Give the motor's terminal box a lid. The datum, z = 0, is the top of the compressed gasket, with z positive outward.

The box is 80 mm square with 6 mm corner radii and has four M4 threads on a 68 mm square. The screws have 8 mm heads on 8 mm serrated washers, which also earth the lid. The gasket covers a band from 34 to 39.5 mm from the centre, and more at the corners.

Inside, studs at 400 V reach up to z = 2.3, all within 21 mm of the centre lines. At least 5 mm of air must stay between them and the lid.

The lid is hosed, knocked and taken off by installers. 6,000 a year.

A flat lid would touch the studs, so the middle is raised into a crown. The hollow is 8 mm deep, which leaves 5.7 mm of air over the live tips. The crown's top is 2.5 mm thick and its sides about 3 mm, and the whole lid is 10.5 mm high.

Round the crown lies a 4 mm rim, stiff enough to press on the gasket between screws. It is flat underneath from 31 mm outward, so the gasket band is fully backed. The crown's corners are cut off by 9 mm, which gives the screw heads and washers a flat seat.

A380 die casting makes all of it in one shot. The four holes are cast as well, 5 mm at the underside and 4.6 mm at the top, so the lid needs no drilling. The edge has 3° of draft and the crown 6°.

The part in build123d (millimetres):

```python
"""Terminal lid."""

from math import copysign, cos, radians, sin, sqrt, tan
from build123d import *

DRAFT = 1.5
POCKET_DRAFT = 3
FACE_DRAFT = 0.6
EDGE = 0.5
CLEAR = {3: 3.4, 4: 4.5, 5: 5.5, 6: 6.6, 8: 9}
BOX_WALL = 3
BOX_CORNER = 6
LID_W = 80
LID_T = 4
LID_H = 10.5
CROWN_W = 67
CROWN_CORNER = 9
LID_SCREWS = 68


def polar(d, angles):
    return [(d / 2 * cos(radians(a)), d / 2 * sin(radians(a))) for a in angles]


def circle_of(d, count, start=0):
    return polar(d, [start + 360 * k / count for k in range(count)])


def square_of(side):
    return circle_of(side * sqrt(2), 4, 45)


def lean(depth, draft=FACE_DRAFT):
    """How far a drafted face falls away at this depth from the die's parting."""
    return abs(depth) * tan(radians(draft))


def revolved(outline, mode=Mode.ADD):
    """Revolves (diameter, z) or (diameter, z, corner radius) points about z."""
    with BuildPart() as body:
        with BuildSketch(Plane.XZ) as section:
            Polygon(*[(p[0] / 2, p[1]) for p in outline], align=None)
            for d, z, radius in (p for p in outline if len(p) == 3):
                fillet(section.vertices().sort_by_distance((d / 2, z, 0))[0], radius)
        revolve(axis=Axis.Z)
    add(body.part, mode=mode)


def turned(outline, mode=Mode.ADD):
    """All that lies between an outline and the axis."""
    revolved([(0, outline[0][1]), *outline, (0, outline[-1][1])], mode)


def drafted(sketch, start, end, mode=Mode.ADD, draft=DRAFT):
    """Extrudes a sketch from z = start to z = end, narrowing by the draft."""
    with BuildPart() as prisms:
        for face in sketch.faces():
            prism = Solid.extrude(face, (0, 0, end - start))
            walls = [f for f in prism.faces() if abs(f.normal_at().Z) < 0.5]
            add(prism.draft(walls, Plane.XY, copysign(draft, end - start)))
    add(Pos(Z=start) * prisms.part, mode=mode)


def boss(d, start, end, mode=Mode.ADD, draft=DRAFT, radius=None):
    """A round boss, d across at z = start, narrowing to a rounded or square end."""
    small = d - 2 * lean(end - start, draft)
    turned([(d, start), (small, end, radius) if radius else (small, end)], mode)


def cored(d, start, end, draft=DRAFT, radius=None):
    boss(d, start, end, Mode.SUBTRACT, draft, radius)


def rect(w, h, radius=0):
    with BuildSketch() as sketch:
        RectangleRounded(w, h, radius) if radius else Rectangle(w, h)
    return sketch.sketch


with BuildPart() as lid:
    drafted(rect(LID_W, LID_W, BOX_CORNER), 0, LID_T, draft=POCKET_DRAFT)
    for inset, start, mode in ((0, LID_T, Mode.ADD), (BOX_WALL - EDGE, 0, Mode.SUBTRACT)):
        with BuildSketch(mode=Mode.PRIVATE) as crown:
            Rectangle(CROWN_W - 2 * inset, CROWN_W - 2 * inset)
            chamfer(crown.vertices(), CROWN_CORNER - inset / 2)
            fillet(crown.vertices(), BOX_WALL)
        drafted(crown.sketch, start, LID_H - inset, mode, 2 * POCKET_DRAFT)
        fillet(lid.edges().filter_by_position(Axis.Z, LID_H - inset - EDGE, LID_H - inset + EDGE), 1)
    with Locations(square_of(LID_SCREWS)):
        cored(CLEAR[4] + EDGE, 0, LID_T, POCKET_DRAFT)

result = lid.part
```
